The float's satellite antenna needs a cover that radio passes through and that survives 458 bar of sea water.

Measure from the shoulder it stands on, z = 0.
- Shoulder: 33 mm across, aluminium, with a plain spigot 21.8 mm in diameter up to z = 20.
- Antenna: 18 mm in diameter, from z = 20 to z = 195, on the same axis.
- Epoxy resin rises from below, with the antenna upright and a vacuum drawn at the top, and must fill the whole inside without a bubble.

Knocks on deck reach 100 N sideways at z = 100. The cover stands in sun and salt water for four years and should not snag a line. Nothing limits its height closely. We build 40 floats a year.

Forty covers a year do not pay for a mould, so this one is turned from PVC bar, which lets radio through and bonds well to epoxy.

A hollow cover would have to resist 458 bar by itself. This one is filled solid, so the sea presses it from all sides and the wall only has to take knocks. It is 33 mm outside, level with its shoulder, and 22 mm inside: 5.5 mm of wall. At the foot, 100 N x 100 mm gives 10,000 / 2831 = 3.5 MPa.

The bore is drilled 200 mm deep, 5 mm past the antenna, and keeps the drill's point. That cone leads the last air to a 3 mm vent through the middle of the tip, where the resin comes out and is cut off flush. The cover is 220 mm long, which leaves 13 mm of plastic over the point. The tip is rounded with a 5 mm radius so that lines slide off.

The part in build123d (millimetres):

```python
"""Radome."""

import math
from build123d import *

LENGTH = 2160
TUBE_L = 1200
FLANGE_T = 14
CAP_H = 128
GUARD_L = 330
Z_LOW = GUARD_L + FLANGE_T  # shoulder of the bottom cap
Z_HIGH = Z_LOW + TUBE_L  # shoulder of the top cap
Z_TOP = Z_HIGH + CAP_H
MAST_FREE = 237
FOOT_H = 24
RADOME_D, RADOME_BASE_H, RADOME_BORE, RADOME_BORE_L = 33, 7, 22, 200
POUR_D = 3
Z_BASE = Z_TOP + FOOT_H + MAST_FREE
Z_RADOME = Z_BASE + RADOME_BASE_H


def half_section(corners):
    """Half the section of a round piece. A corner is (r, z), or (r, z, chamfer or fillet, size)."""
    with BuildSketch(Plane.XZ) as section:
        Polygon(*[c[:2] for c in corners], align=None)
        for treat, size in dict.fromkeys(c[2:] for c in corners if len(c) > 2):
            spots = [Vector(c[:2]) for c in corners if c[2:] == (treat, size)]
            treat([v for v in section.vertices() if any((Vector(v) - s).length < 1e-6 for s in spots)], size)
    return section.sketch


RADOME_TIP = RADOME_BORE_L + RADOME_BORE / 2 / math.tan(math.radians(59))  # the drill's point
RADOME = [(0, RADOME_TIP), (RADOME_BORE / 2, RADOME_BORE_L), (RADOME_BORE / 2, 0, chamfer, 0.5), (RADOME_D / 2, 0, chamfer, 0.5), (RADOME_D / 2, LENGTH - Z_RADOME, fillet, 5), (0, LENGTH - Z_RADOME)]

# Potted solid, so that the sea presses it from all sides and bends nothing
with BuildPart() as radome:
    revolve(half_section(RADOME), Axis.Z)
    Hole(POUR_D / 2)

result = radome.part
```
